This part holds 12 glass fibres in line and presses their ends against those of a like part.

- Datum: the mating end face, lengths rearward.
- Mating face: 6.4 x 2.4 to 2.5 mm. The other side's two pins are 0.7 mm, 4.6 apart.
- Fibres: 0.125 mm, in a row at 0.25 pitch midway between the pins, placed within 3 microns. They arrive from the rear as a ribbon 3.1 x 0.3 and are glued with epoxy cured at 100 °C. The face is then polished.
- A soft plug 3.6 x 1.5 round the ribbon enters the rear as far as 6 mm and dams the epoxy.
- Housing: opening 6.6 x 2.65; step at 6 mm; behind it a bore 7.2 x 3.2 with R0.2 corners. The part floats in it.
- A spring presses on the rear face, at 8 mm, with up to 11 N.
- 500,000 a year, for 500 matings each.

Microns of position call for a stiff, stable plastic that stands the 100 °C cure. The ferrule is PPS-GF40, moulded in a dedicated precision tool: one set of pins forms fibre bores and guide holes together.

Each bore is 0.127 mm, so a fibre can sit only 1 micron off centre. It stays straight for the first 1 mm, then opens to 0.22 mm by 1.5 mm. Grooves behind it, and a ramp, lead the fibres in.

A window 3 x 3.2 mm in the top takes the epoxy, and its steel supports the slender pins during moulding. It leaves 0.35 mm of wall to each guide hole.

The rear entry is 3.45 x 1.3 mm, so the soft plug is squeezed and seals.

The shoulder is 7 x 3 x 2 mm and seats about 0.2 mm wide on the housing's step. Its R0.2 corners clear those of the bore. The gate sits in a pocket 0.4 mm deep, so its scar cannot rub. The guide holes have 0.1 mm lead-ins.

The model, in OpenSCAD:

```openscad
// Ferrule.

$fn = 96;
eps = 0.01;

DRAFT = 0.5;
FERRULE_L = 8;
FERRULE_W = 6.4;
FERRULE_H = 2.45;
SHOULDER_L = 2;
SHOULDER_W = 7;
SHOULDER_H = 3;
SHOULDER_R = 0.2;  // its corners clear those of the housing's bore
// for the pins of the mating plug
GUIDE_D = 0.7;
GUIDE_PITCH = 4.6;
GUIDE_LEAD = 0.1;
GATE_POCKET_W = 1.4;
GATE_POCKET_DEPTH = 0.4;
FIBRES = 12;
FIBRE_BORE = 0.127;
FIBRE_PITCH = 0.25;
// tapered entry of each bore, and the groove that leads to it
FUNNEL_X = 1;
FUNNEL_D = 0.22;
RIBBON_X = 3.7;
// glue window
GLUE_X = 1.5;
GLUE_L = 3;
GLUE_W = 3.2;
THROAT_X = 2.5;
THROAT_H = 0.7;
ENTRY_X = 6;
ENTRY_W = 3.45;
ENTRY_H = 1.3;

// A body of revolution about X, from [x, diameter] corners listed front to rear.
module turned(outside) {
    rotate([0, 90, 0])
        rotate_extrude()
            polygon(concat(
                [[0, outside[0][0]]],
                [for (p = outside) [p[1] / 2, p[0]]],
                [[0, outside[len(outside) - 1][0]]]
            ));
}

// Copies of a body, spaced along Y about the centre.
module row(pitch, count) {
    for (i = [0 : count - 1])
        translate([0, (i - (count - 1) / 2) * pitch, 0])
            children();
}

// A drafted pocket of height h and width w at x = rear, narrowing towards x = front.
// It runs on by eps behind the rear.
module drafted(front, rear, h, w) {
    grow = 2 * eps * tan(DRAFT);
    shrink = 2 * (rear - front) * tan(DRAFT);
    translate([rear + eps, 0, 0])
        rotate([0, -90, 0])
            linear_extrude(
                height = rear - front + eps,
                scale = [(h - shrink) / (h + grow), (w - shrink) / (w + grow)]
            )
                square([h + grow, w + grow], center = true);
}

module ramp() {
    rotate([90, 0, 0])
        linear_extrude(height = 2 * GLUE_W, center = true)
            polygon([
                [THROAT_X, 0],
                [THROAT_X - eps, 0],
                [THROAT_X - eps, -THROAT_H / 2],
                [RIBBON_X, -THROAT_H / 2]
            ]);
}

// Guide holes and fibre bores from x = front. From the rear entry a ramp lifts
// the fibres into grooves, and funnels lead them into the bores.
module ferrule_bores(front = 0) {
    difference() {
        drafted(THROAT_X, ENTRY_X, THROAT_H, GLUE_W);
        ramp();
    }
    drafted(ENTRY_X, FERRULE_L, ENTRY_H, ENTRY_W);
    row(FIBRE_PITCH, FIBRES)
        turned([
            [front, FIBRE_BORE],
            [FUNNEL_X, FIBRE_BORE],
            [GLUE_X, FUNNEL_D],
            [RIBBON_X, FUNNEL_D]
        ]);
    row(GUIDE_PITCH, 2)
        turned([[front, GUIDE_D], [FERRULE_L + eps, GUIDE_D]]);
}

module shoulder() {
    translate([FERRULE_L - SHOULDER_L, 0, 0])
        rotate([0, 90, 0])
            linear_extrude(height = SHOULDER_L)
                offset(r = SHOULDER_R)
                    offset(delta = -SHOULDER_R)
                        square([SHOULDER_H, SHOULDER_W], center = true);
}

// keeps the gate's scar off the housing
module gate_pocket() {
    translate([
        FERRULE_L - GATE_POCKET_W,
        -SHOULDER_W / 2 - GATE_POCKET_DEPTH,
        -SHOULDER_H / 2 - eps
    ])
        cube([GATE_POCKET_W + eps, 2 * GATE_POCKET_DEPTH, SHOULDER_H + 2 * eps]);
}

module glue_window() {
    translate([GLUE_X, -GLUE_W / 2, 0])
        cube([GLUE_L, GLUE_W, FERRULE_H]);
}

// lead-ins for the mating pins
module lead_in() {
    turned([[-eps, GUIDE_D + 2 * (GUIDE_LEAD + eps)], [GUIDE_LEAD, GUIDE_D]]);
}

difference() {
    union() {
        translate([0, -FERRULE_W / 2, -FERRULE_H / 2])
            cube([FERRULE_L, FERRULE_W, FERRULE_H]);
        shoulder();
    }
    gate_pocket();
    glue_window();
    row(GUIDE_PITCH, 2) lead_in();
    ferrule_bores(front = -eps);
}
```
